A small drone judges distance with two forward cameras. This part holds them, and a compass, at the tip of its nose.

Datum: midway between two screw holes on top of the nose floor; x forward, y left, z up, in mm.
- The holes are at y ±8, for 2.2 thread-forming screws driven from above. The floor is 1.5 thick and ends at x 4.5.
- Each camera is 10 × 10 and 8 deep, with a 7 diameter lens standing 1.2 proud. The axes lie at y ±17.5, z −1, and the bodies' front faces at x 18.
- The compass, 8 × 12 × 3, must lie at least 70 from the battery leads, which pass at x −65.
- A canopy closes the space above z 7.5. A moving camera below needs everything under z −15.
- Leads arrive from behind. Outdoor use and knocks in a rucksack.
- 150 a year.

Two cameras 35 mm apart must keep their aim, so one stiff box holds both. It is sintered PA12, which needs no tool at this volume and doesn't disturb the compass.

The box is 16.8 mm high with 1.5 mm walls at the front, top and bottom. The cameras are glued to the inside of the front wall and look through 7.2 mm holes. The ends beyond y ±23.5 are solid.

The back stays open for assembly. A 23 mm wide web drops from the fixing tab in the middle and leaves 12 mm free on each side, so the 10 mm cameras slide straight in. Above the web 3.8 mm remain, enough for the 3 mm compass. It is glued to the box's floor, its middle at x 12.5 and 77 mm from the battery leads.

Below the nose floor the back would stay open to rain and dirt, 12 × 6.5 mm behind each camera. A printed wall there would leave 7.3 mm above it, too little for the camera to go in. So a block of closed-cell foam, 13 wide, 8 high and 4 thick, closes each opening once the camera is in. It is squeezed in flush with the back and glued to the box's floor. It reaches up to the top of the nose floor, and the camera's lead passes over it.

The tab is 2 mm thick and reaches back over the nose floor to the two screws, which a driver reaches from above.

The part in FreeCAD (millimetres):

```python
"""Nose bar. The brief's datum lies at x 125.5, y 0, z 109.5 here; the axes point the same ways."""

import FreeCAD as App
import Part
from FreeCAD import Vector

LEFT, RIGHT = 1, -1
SIDES = (LEFT, RIGHT)
WALL = 1.5
SPLIT = 116.8  # top of the box
TRAY = 108  # underside of the nose floor
NOSE_BAR = [(130.2, 25), (137.5, 32), (143.5, 32), (145, 22)]  # half of its plan
NOSE_BAR_LOW = 100
STEREO_Y, STEREO_Z = 17.5, 108.5
CLEAR = 2.4
BAR_SCREWS, BAR_TAB = [(125.5, s * 8) for s in SIDES], 2


def block(x, y, z):
    """A box between the limits given."""
    return Part.makeBox(x[1] - x[0], y[1] - y[0], z[1] - z[0], Vector(x[0], y[0], z[0]))


def rods(d, z, places):
    """Upright cylinders between two heights: bosses, or holes."""
    return [Part.makeCylinder(d / 2, z[1] - z[0], Vector(x, y, z[0])) for x, y in places]


def prism(points, span, radius):
    """A polygon with round corners, drawn out upwards."""
    corners = [Vector(x, y, span[0]) for x, y in points]
    outline = Part.Face(Part.makePolygon(corners + corners[:1]))
    solid = outline.extrude(Vector(0, 0, span[1] - span[0]))
    return solid.makeFillet(radius, [e for e in solid.Edges if e.BoundBox.ZLength > 1])


def on_side(points, side):
    return [(x, side * y) for x, y in points]


def both_sides(half):
    return [*half, *on_side(half[::-1], RIGHT)]


def centred(size):
    return -size / 2, size / 2


rear, front = NOSE_BAR[0][0], NOSE_BAR[-1][0]
eyes = [(s * STEREO_Y, STEREO_Z) for s in SIDES]
part = prism(both_sides(NOSE_BAR), (NOSE_BAR_LOW, SPLIT), radius=0.8)
# The cameras' room, their windows and the tab for the screws; foam closes the room's back below the nose floor
part = part.cut(block((rear - 1, front - WALL), centred(2 * NOSE_BAR[0][1] - 3), (NOSE_BAR_LOW + WALL, SPLIT - WALL)))
part = part.multiFuse([
    block((BAR_SCREWS[0][0] - 3, rear + 2), (-11.5, 11.5), (TRAY + WALL, TRAY + WALL + BAR_TAB)),
    block((rear, rear + 2), (-11.5, 11.5), (NOSE_BAR_LOW + 1, TRAY + WALL + BAR_TAB)),
]).removeSplitter()
part = part.cut(rods(CLEAR, (TRAY, SPLIT), BAR_SCREWS))
part = part.cut([Part.makeCylinder(7.2 / 2, 4, Vector(front - 3, y, z), Vector(1, 0, 0)) for y, z in eyes])

result = part.removeSplitter()
Part.show(result)
```
